- The job: tie the front legs of a table's two supports together, and carry two cover plates between them.
- Datum: centre of the rail's front face, x sideways, z up.
- Legs: 40 mm wide, centred at x = ±302, against the front face. M6 screws come through them at z = ±23 and reach 10 past the face.
- Cover plates: each 180 wide, centred at x = ±183, reaching from z = −29 to 29. M4 screws at x = ±101 and ±265, z = 21, reach 5 past the face.
- A 100 N sideways push at the glass gives 8 N m at each leg.
- The rear stays visible under the glass.
- 100 a year, in a room where water is spilt.

A plain flat bar does both jobs, and at 100 a year sawing and tapping need no special tool. I take 70 × 20 aluminium 6061, powder coated.

The 70 mm height backs the cover plates fully and leaves 12 mm beyond the centres of the M6 holes. At each leg, the screw pair turns 8 N m into 8 / 0.046 = 174 N a screw, which is little for M6.

A thickness of 20 allows M6 threads 12 deep, with drilled holes that end 6.4 mm short of the rear, so the visible side stays plain. The M4 threads are 7 deep. The bar is 644 long and ends flush with the legs' outer edges.

The part in build123d (millimetres):

```python
"""Front rail. The origin is the middle of the bar, 10 behind the brief's datum; the front face looks to -y."""

from build123d import *

CUT = Mode.SUBTRACT
PITCH = {2: 0.4, 2.5: 0.45, 3: 0.5, 4: 0.7, 5: 0.8, 6: 1, 8: 1.25, 10: 1.5, 12: 1.75, 16: 2}  # ISO 261 coarse
TABLE_THREAD = 12
FASCIA_THREAD = 7
HOOP_X = 302
HOOP_TUBE = (40, 20, 2)
FRONT_RAIL = (70, 20)
FRONT_RAIL_BOLTS = 46
FASCIA, FASCIA_X, FASCIA_TAB = (180, 42, 3), 183, 16


def corners_of(x, y):
    return [(a * x, b * y) for a in (-1, 1) for b in (-1, 1)]


def discs(d, spots=((0, 0),), plane=Plane.XY):
    with BuildSketch(plane) as sketch:
        with Locations(*spots):
            Circle(d / 2)
    return sketch.sketch


def oblongs(w, h, r=0, spots=((0, 0),), plane=Plane.XY):
    with BuildSketch(plane) as sketch:
        with Locations(*spots):
            RectangleRounded(w, h, r) if r else Rectangle(w, h)
    return sketch.sketch


def holes(d, depth, spots=((0, 0),), plane=Plane.XY):
    """Holes into the face that the plane lies on."""
    extrude(discs(d, spots, plane), -depth, dir=plane.z_dir, mode=CUT)


def drill_depth(size, thread):
    return thread + 1.6 * PITCH[size]


def tapped(size, depth, spots=((0, 0),), plane=Plane.XY):
    """Blind threads, with the tap drill's run-on."""
    holes(size, depth, spots, plane)
    holes(size - PITCH[size], drill_depth(size, depth), spots, plane)


FASCIA_SCREWS = [(k * (FASCIA[0] - FASCIA_TAB) / 2, (FASCIA[1] + FASCIA_TAB) / 2) for k in (-1, 1)]
FASCIA_DROP = 8

high, deep = FRONT_RAIL
face = Plane.XZ.offset(deep / 2)
with BuildPart() as part:
    extrude(oblongs(deep, high, plane=Plane.YZ), HOOP_X + HOOP_TUBE[0] / 2, both=True)
    tapped(6, TABLE_THREAD, corners_of(HOOP_X, FRONT_RAIL_BOLTS / 2), face)
    tapped(4, FASCIA_THREAD, [(side * FASCIA_X + x, y - FASCIA_DROP) for side in (1, -1) for x, y in FASCIA_SCREWS], face)

result = part.part
```
